At the tip of a spraying boom a rotary actuator turns the arm of the spray head, and this part joins the arm to it. The actuator's output face is 132 mm across, with eight M10 threads on a circle of 112 mm, the first 22.5° from the horizontal, a central pilot of 23.8 mm standing 4 mm proud, and a hole for a 12 mm dowel 30 mm below the centre. The arm is a box tube 70 mm wide and 90 mm high, its middle 10 mm below the output's axis. The joint bends with 1.2 kN m in any direction as the head rolls, and twists with 950 N m. One goes into each of 20 machines a year.

The tube covers the two lowest threads, so the question is whether six screws will do. They grip by friction with 6 × 25 kN × 0.15 × 0.056 m = 1.26 kN m, more than the 950 N m of twist. When the underside is pulled, the lowest pair bears about 5.3 kN a screw, well within an M10. Every screw head stays outside the tube and can be reached.

The plate is S355, 132 mm square and 15 mm thick. Between screw and tube wall, 17 mm apart, it bends with roughly 60 MPa. Corners of 40 mm bring it close to the round output.

It is laser cut, with six clearance holes of 11 mm. The 24 mm pilot hole and the dowel's seat are then reamed in one jig. That seat is 11.97 mm, so the dowel is pressed in here, on the bench, and no press force reaches the actuator's bearings.

The model, in OpenSCAD:

```openscad
// Arm flange.

$fn = 192;

CASE_CIRCLE = 112;
OUT_PILOT = [24, 4];
OUT_BOLTS = 8;
DOWEL = [12, 20];
OUT_DOWEL = [0, -30];
DOWEL_SEAT = DOWEL[0] - 0.03;  // the pilot centres an output, and one dowel, pressed into the plate on it, clocks it
ARM = [70, 90, 4];
ARM_FLANGE = [132, 132, 15];
CLEAR_10 = 11;
eps = 0.01;

function ring_of(circle, count, start = 0) =
    [for (k = [0 : count - 1]) circle / 2 * [cos(start + 360 * k / count), sin(start + 360 * k / count)]];

OUT_TAPS = ring_of(CASE_CIRCLE, OUT_BOLTS, 180 / OUT_BOLTS);
ARM_BOLTS = [for (p = OUT_TAPS) if (p[1] > -ARM[1] / 2) p];  // the six that stand outside the tube
size = ARM_FLANGE;
radius = 40;

module rounded_plate(size, radius) {
    linear_extrude(size[2])
        offset(r = radius)
            square([size[0] - 2 * radius, size[1] - 2 * radius], center = true);
}

module holes(places, d) {
    for (p = places)
        translate([p[0], p[1], -eps])
            cylinder(d = d, h = size[2] + 2 * eps);
}

difference() {
    rounded_plate(size, radius);
    holes(ARM_BOLTS, CLEAR_10);
    holes([OUT_DOWEL], DOWEL_SEAT);
    holes([[0, 0]], OUT_PILOT[0]);
}
```
